The travelling bridge of a small indoor crane needs a right-hand end piece, 1,500 a year, to tie its rods together and carry its wheel shafts. With the origin midway between the rods on their axes, two 8 mm rods with M3 threads in their ends butt against its inner face at ±29 mm, two shafts turn in flanged bronze bushes (6 mm bore, 8 mm outside, 3 mm long under a 1 mm flange) at ±28 mm and 48 mm up, and a folded bracket with M3 threads at −18, 0 and +18 mm, 18 mm up, bolts to its outer face. The end carries up to 14 N, the trolley runs against its inner face with about 4 N, the bracket meets the travel stops with about 8 N, and there is room for 50 mm to either side and 95 mm upward.

All the interfaces lie in one plane and the loads are 14 N at most, so this is a flat plate: 2 mm steel, 84 × 81 mm, laser-cut and zinc plated. Folding it would gain nothing and could disturb the hole positions.

- **Bush holes:** they are cut small and reamed to 8 mm, because a laser-cut edge is too rough for a press fit. The 2 mm plate grips most of each bush's 3 mm sleeve.
- **Screw holes:** five holes of 3.4 mm take M3 screws for the rods and the bracket. The rods butt square against the plate, so their length sets the width of the bridge.
- **Trolley stop:** the flat inner face takes the trolley's 4 N directly, and no separate buffer is needed.

The plate reaches 42 mm to each side of the middle, inside the 50 mm allowed.

The model, in build123d:

```python
"""Right end. x runs across the rods and y is the height in the crane: the point midway between the rods is (0, 732). The inner face is z = 0, the outer z = 2."""

from build123d import *

SIDES = (-1, 1)
DOWN = (Align.CENTER, Align.CENTER, Align.MAX)
M3_CLEAR = 3.4
PLATE = 2
RAIL_Z = 766
ROD_Y = 29
ROD_Z = 732
AXLE_HALF = 28
RIDE = 14
SHAFT_Z = RAIL_Z + RIDE
BUSH_D = 8
MODULE = 1
TEETH = 24
MESH = MODULE * TEETH
END_HALF = 42
END_LOW = 722
END_HIGH = 803
BRIDGE_MOTOR_Y, BRIDGE_MOTOR_HOLES = MESH - AXLE_HALF, 8.5  # for the gear motor of the driven end; this end has none
KEEPER_SCREWS = [(y, 750) for y in (-18, 0, 18)]
JUNCTION_SCREWS = [(4.5, 734), (15, 734)]
END_TIE = (0, 798)


def oblong(width, height, radius, at=(0, 0)):
    with BuildSketch() as s:
        with Locations(at):
            RectangleRounded(width, height, radius) if radius else Rectangle(width, height)
    return s.sketch


def drilled(plane, spots, d, depth):
    """What drilling holes of one size takes away, from the plane and against its normal."""
    with BuildPart(mode=Mode.PRIVATE) as pins:
        with Locations(*[plane.location * Pos(*spot) for spot in spots]):
            Cylinder(d / 2, depth, align=DOWN)
    return pins.part


def prism(plane, sketch, start, end):
    """The sketch drawn out along the plane's normal, from start to end."""
    with BuildPart(mode=Mode.PRIVATE) as p:
        extrude(plane.offset(start) * sketch, end - start, dir=plane.z_dir)
    return p.part


def top_plane(z):
    return Plane.XY.offset(z)


CUT = Mode.SUBTRACT
driven = False

with BuildPart() as p:
    add(prism(Plane.XY, oblong(2 * END_HALF, END_HIGH - END_LOW, 2, (0, (END_HIGH + END_LOW) / 2)), 0, PLATE))
    holes = [([(s * AXLE_HALF, SHAFT_Z) for s in SIDES], BUSH_D), ([(s * ROD_Y, ROD_Z) for s in SIDES] + KEEPER_SCREWS, M3_CLEAR)]
    if driven:
        holes += [([(BRIDGE_MOTOR_Y, SHAFT_Z)], 7.2), ([(BRIDGE_MOTOR_Y, SHAFT_Z + s * BRIDGE_MOTOR_HOLES) for s in SIDES] + JUNCTION_SCREWS + [END_TIE], M3_CLEAR), ([(16, 764)], 5)]
    add([drilled(top_plane(PLATE), spots, d, PLATE) for spots, d in holes], mode=CUT)

result = p.part
```
